We hang a mower deck from lugs near its sides while the engine stands in the middle, and the 3 mm deck sheet would sag between them. Design the stiffener that runs across underneath, one at each pair of lugs: 1,200 a year.

Datum: the centreline and the deck's underside. The lugs stand on top at x = ±261. The engine's platform is bolted down at x = ±128. In a 3 g jolt each stiffener receives 370 N at each of those two places. The deck's side skirts have their inner faces at x = ±290, with a 3 mm radius in the corner. Slots 20.2 mm long, at x = ±190, are available in the deck for locating; their width will follow your part.

The cutter's bolts sweep round at 30.6 mm below the deck. Expect wet grass and flying grit.

Depth is what stiffens, but the cutter's bolts limit it. I take 25 mm, which leaves 5.6 mm above them, and make up the rest in thickness: a flat bar shape of S235, 8 mm, laser-cut and set on edge.

From lug to platform bolt is 133 mm, so 370 N gives 49 N·m. The section has 8 × 25² / 6 = 833 mm³, hence 59 MPa even if the deck sheet helps with nothing. Its second moment is 10,400 mm⁴. A 286 mm wide strip of the 3 mm deck has only about 640.

The rib reaches from skirt to skirt, so it can be welded to them as well. At the full 580 mm it would have no play there, and a deck folded only 0.5 mm narrow would keep it from seating. So each end stops 1 mm short of its skirt, which makes the rib 578 mm overall; the welds bridge that gap. Its upper corners are cut off by 4 mm to clear the deck's bend. Two 20 mm tabs enter the slots and stop 0.5 mm below the deck's top, which places the rib for welding without a fixture.

The model, in FreeCAD:

```python
"""Deck rib. x = 0 is the centreline; z = 0 lies 139 mm below the deck's underside."""

import FreeCAD as App
import Part
from FreeCAD import Vector

SIDES = (-1, 1)  # left, right
PLATE = 3
TAB = 20
TAB_SHORT = 0.5
DECK_X = 293
DECK_Z = 142
RIB_H, RIB_T, RIB_TAB_X = 25, 8, 190  # from lug to lug, they stiffen the deck under the engine
RIB_PLAY = 1  # at each end, for a deck that is folded narrow; the welds bridge it


def tabs(points, through, t):
    """Tabs on an edge; each ends just short of the far face of the plate that it goes through."""
    h = through - TAB_SHORT
    return [Part.makeBox(TAB, t, 2 * h, Vector(u - TAB / 2, -t / 2, v - h)) for u, v in points]


def flat(points, t):
    """A flat plate, half its thickness to either side of the plane."""
    corners = [Vector(u, -t / 2, v) for u, v in points]
    return Part.Face(Part.makePolygon(corners + corners[:1])).extrude(Vector(0, t, 0))


x, top = DECK_X - PLATE - RIB_PLAY, DECK_Z - PLATE
rib = flat([(-x, top - RIB_H), (x, top - RIB_H), (x, top - 4), (x - 4, top), (4 - x, top), (-x, top - 4)], RIB_T)
rib = rib.multiFuse(tabs([(s * RIB_TAB_X, top) for s in SIDES], PLATE, RIB_T))

result = rib.removeSplitter()
Part.show(result)
```
